A prosthetic hand needs the visible thumb itself, a hollow body that slides over a 10 mm motor, 35 mm long, and is carried by an aluminium spigot 13 mm across that surrounds the motor's first 18 mm. Measured from the motor's front, the tip must reach 56 mm to meet the fingers, the nearest 4 mm of the spigot stay bare, and a rubber pad is to cover the gripping side from 22 mm on, leaning 22° toward the index finger, and wrap the tip, where up to 70 N press; several thin leads come off the motor's rear and run back to the palm. It should look like a thumb, no more than 23 mm thick, and 12 are made a year.

The shape is free-form outside and stepped inside, and only a dozen are made a year. Printing in PA12 powder gives both without a mould.

With its pad the body is 52 mm long and about 20 mm thick, with a domed tip; the nylon itself ends nearly 2 mm short of that, under the rubber. Its root bore is 13.2 mm wide and 15 mm deep, which leaves room for adhesive round the spigot. Beyond, a 10.6 mm bore clears the motor and runs 3 mm past its end, so the leads can turn there. They come back through a slot 3 mm wide beside the motor, under 1.3 mm of nylon.

The pad's seat is a flat leaning 22°, which drops past the middle near the tip so that rubber wraps it. Over the motor the seat leaves 1.1 mm of wall, backed by the motor just below.

At the spigot's end, 70 N at the very tip, 38 mm away, make 2.7 N m. On a tube of 18 by 13.2 mm that is under 7 MPa. The weakest place is nearer the tip, where the seat has dropped and leaves a tongue of nylon about 15 mm wide and 4.6 mm thick. There the same 70 N, 9 mm away, make 0.63 N m and about 24 MPa, half of the 48 MPa or so that printed PA12 bears. Farther out the tongue thins to an edge, which alone couldn't bear 70 N at its very end. But the load comes through more than 10 mm of rubber, which spreads it. Even if the nylon's last 4 mm took it all, it would lie 1.6 mm on average from where they begin. There the tongue is still 13.5 mm wide and 3.7 mm thick, and 0.11 N m make about 8 MPa.

CAD program (FreeCAD, mm):

```python
"""Thumb shell. x runs along the motor's axis toward the tip, and the motor's front lies at x = 23."""

import math
import FreeCAD as App
import Part
from FreeCAD import Vector

X = Vector(1, 0, 0)
THUMB_MOTOR_X, THUMB_MOTOR_D, THUMB_MOTOR_L, THUMB_SPIGOT, THUMB_ROOT, THUMB_SPIGOT_END = 23, 10, 35, 13, 27, 41
THUMB_ROWS = [(THUMB_ROOT, -11, 10, -10, 10, 2.3, 0), (42, -9, 10, -9, 9, 2.3, 0), (58, -10, 10, -9, 10, 2.3, 0), (79, -8, 9, -7.5, 11.5, 2.6, 2.5)]
THUMB_PAD, THUMB_PAD_ANGLE = ((45, 7.8), (50, 6.4), (63, 6.4), (70, -4), (85, -4)), 22  # its seat, along the thumb and off its axis, and its lean toward the index: it wraps the tip


def spline(points, start, end):
    """A cubic edge through points at parameters 0, 1, 2 and on, with start and end as its exact end derivatives."""
    last = len(points) - 1
    second, second_last = points[0] + start * (1 / 3), points[-1] - end * (1 / 3)
    diagonal = [3.5, *[4.0] * (last - 3), 3.5]
    inner = [p * 6 for p in points[1:-1]]
    inner[0] = inner[0] - second * 1.5
    inner[-1] = inner[-1] - second_last * 1.5
    for i in range(1, len(inner)):
        inner[i] = inner[i] - inner[i - 1] * (1 / diagonal[i - 1])
        diagonal[i] -= 1 / diagonal[i - 1]
    inner[-1] = inner[-1] * (1 / diagonal[-1])
    for i in range(len(inner) - 2, -1, -1):
        inner[i] = (inner[i] - inner[i + 1]) * (1 / diagonal[i])
    curve = Part.BSplineCurve()
    curve.buildFromPolesMultsKnots([points[0], second, *inner, second_last, points[-1]],
                                   [4, *[1] * (last - 1), 4], [float(k) for k in range(last + 1)], False, 3)
    return curve.toShape()


def section(x, y0, y1, z0, z1, n, mid):
    """The outline across X at x: y0 to y1 wide at height mid, z0 to z1 high. n, above and below: 2 an ellipse, 3 full, 6 nearly square."""
    y, half, edges = (y0 + y1) / 2, (y1 - y0) / 2, []
    for high, power in zip((z1 - mid, z0 - mid), n):
        turns = [k * math.pi / 400 for k in range(401)]
        rise = [abs(math.sin(t)) ** (2 / power) if 0 < k < 400 else 0 for k, t in enumerate(turns)]
        fine = [Vector(x, y + half * math.copysign(abs(math.cos(t)) ** (2 / power), math.cos(t)), mid + high * r) for t, r in zip(turns, rise)]
        run = [0]
        for a, b in zip(fine, fine[1:]):
            run.append(run[-1] + (b - a).Length)
        points, i = [fine[0]], 0
        for k in range(1, 12):
            s = run[-1] * k / 12
            while run[i + 1] <= s:
                i += 1
            points.append(fine[i] + (fine[i + 1] - fine[i]) * ((s - run[i]) / (run[i + 1] - run[i])))
        points.append(fine[-1])
        way = Vector(0, 0, math.copysign(run[-1] / 12, high))
        edges.append(spline(points, way, way * -1))
    return Part.Wire(edges)


def rounded(s, depth):
    """Rows that close the end s over depth with a dome."""
    x, y0, y1, z0, z1, n, mid = s
    y, out = (y0 + y1) / 2, []
    for f in (0.12, 0.2, 0.3, 0.4, 0.5, 0.6, 0.7, 0.8, 0.87, 0.93, 0.97, 0.99, 1):
        out.append((x + depth * (1 - math.sqrt(1 - f * f)), y + (y0 - y) * f, y + (y1 - y) * f, mid + (z0 - mid) * f, mid + (z1 - mid) * f, n, mid))
    return out


def even(rows):
    """Rows at even steps, on curves that pass through the given ones and never overshoot them: a loft through uneven sections bulges."""
    flat = [(*r[:5], r[5], r[5], r[6]) for r in rows]
    steps = [math.hypot(b[0] - a[0], max(abs(v - u) for u, v in zip(a[1:5], b[1:5]))) for a, b in zip(flat, flat[1:])]
    rates = [[(v - u) / h for u, v in zip(a, b)] for a, b, h in zip(flat, flat[1:], steps)]
    slopes = [rates[0], *([2 * p * q / (p + q) if p * q > 0 else 0 for p, q in zip(a, b)] for a, b in zip(rates, rates[1:])), rates[-1]]
    out, count = [], 40
    for i in range(count):
        s, k = i * sum(steps) / (count - 1), 0
        while k < len(steps) - 1 and s > steps[k]:
            s, k = s - steps[k], k + 1
        t, h = s / steps[k], steps[k]
        r = [(1 + 2 * t) * (1 - t) ** 2 * a + t * (1 - t) ** 2 * h * p + t * t * (3 - 2 * t) * b + t * t * (t - 1) * h * q for a, b, p, q in zip(flat[k], flat[k + 1], slopes[k], slopes[k + 1])]
        out.append((*r[:5], (r[5], r[6]), r[7]))
    return out


def laid(rows, end):
    """The rows, with their far end closed over the depth end."""
    first, rest = rows[-1], rows[-2::-1]
    dy, dz = ((rest[0][i] + rest[0][i + 1] - first[i] - first[i + 1]) / 2 / (rest[0][0] - first[0]) for i in (1, 3))
    closing = [(r[0], *(v + dy * (r[0] - first[0]) for v in r[1:3]), *(v + dz * (r[0] - first[0]) for v in r[3:5]), r[5], r[6] + dz * (r[0] - first[0]))
               for r in rounded(first, -end)]
    return even((closing + rest)[::-1])


def body(rows, end):
    """A smooth solid along X through rows (x, y0, y1, z0, z1, n, mid), closed by a dome of depth end."""
    return Part.makeLoft([section(*r) for r in laid(rows, end)], True, False, False, 8)


def outline(*points):
    """A face through points."""
    return Part.Face(Part.makePolygon([*points, points[0]]))


def thumb_pad_room():
    (root, deep), tip = THUMB_PAD[0], THUMB_PAD[-1][0]
    corners = (*THUMB_PAD, (tip, deep + 12), (root - 12, deep + 12))
    side = outline(*[Vector(x, 25, z) for x, z in corners])
    return side.extrude(Vector(0, -50, 0)).rotated(Vector(0, 0, 0), X, THUMB_PAD_ANGLE)


def thumb_bore():
    """The seat of the spigot, with a lead-in chamfer, and the motor's room behind it."""
    spigot, motor, lead = (THUMB_SPIGOT + 0.2) / 2, (THUMB_MOTOR_D + 0.6) / 2, 0.4
    step, end = THUMB_SPIGOT_END + 1, THUMB_MOTOR_X + THUMB_MOTOR_L + 3
    profile = outline(
        Vector(THUMB_ROOT, 0, 0),
        Vector(THUMB_ROOT, spigot + lead, 0),
        Vector(THUMB_ROOT + lead, spigot, 0),
        Vector(step, spigot, 0),
        Vector(step, motor, 0),
        Vector(end, motor, 0),
        Vector(end, 0, 0),
    )
    return profile.revolve(Vector(0, 0, 0), X, 360)


shell = body(THUMB_ROWS, 9)
shell = shell.makeFillet(1, [e for e in shell.Edges if e.BoundBox.XMax < THUMB_ROOT + 0.1])
shell = shell.cut(thumb_pad_room())
shell = shell.cut(thumb_bore())
leads = Part.makeBox(THUMB_MOTOR_X + THUMB_MOTOR_L + 1 - THUMB_ROOT, 5.7, 3, Vector(THUMB_ROOT, 3, -1.5))
shell = shell.cut(leads)  # way for the leads of motor and encoder

result = shell
Part.show(result)
```
